- Task: keeps a circular energy chain from bulging outward as it rolls round a robot's base.
- Datum: base axis, heights from the base's sole, angles anticlockwise from forward.
- Chain: 64 mm thick, centred on radius 336. Its lower leg lies between heights 125 and 189, its upper leg between 391 and 455.
- Fixed obstacles: a post at 0° and a wall from about 140° on. Their inner faces are at radius 376.5 at the trays' height and lean outward above it.
- Below: three trays, top face at 124.8, outer edge at radius 374, together covering -90° to 180°.
- A shelf, 386 to 389 high, runs from 170° to 298° and ends at radius 372.
- Cables and the chain's fixed bracket need free access between 165° and 265°.
- The column turns above height 460.
- Light side pressure only. 1,200 a year.

Only 8.5 mm lies between the chain's outer edge at radius 368 and the post at 376.5. A thin sheet leaves room on both sides: 1.52 mm of DC01 with its inner face at 372. That gives the chain 4 mm of play and clears the post by 3 mm.

The wall runs from height 124.8 to 455, so it guides both legs over their whole thickness. It covers 252°, from -90° to 162°, and stops there to leave the cables and the fixed bracket open. Between 270° and 298° it overlaps the shelf's end, where the two are welded; its lower edge is welded to the trays.

A plain rectangle about 1,640 mm long is laser-cut and rolled to one radius, with no holes or folds.

The part in OpenSCAD (millimetres):

```openscad
/* Trough wall. */

$fn = 360;

LEG_H = 120;
PILLAR_H = 455;
TROUGH_R = [301, 372];
TROUGH_T = 1.52;
TRAY_T = 4.76;
TROUGH_Z = [LEG_H + TRAY_T, PILLAR_H];
TROUGH_WALL = [36, 252];  // middle angle, arc

module tube_sector(inner_r, wall, z, angle, arc) {
    rotate([0, 0, angle - arc / 2])
        rotate_extrude(angle = arc)
            translate([inner_r, z[0]])
                square([wall, z[1] - z[0]]);
}

tube_sector(TROUGH_R[1], TROUGH_T, TROUGH_Z, TROUGH_WALL[0], TROUGH_WALL[1]);
```
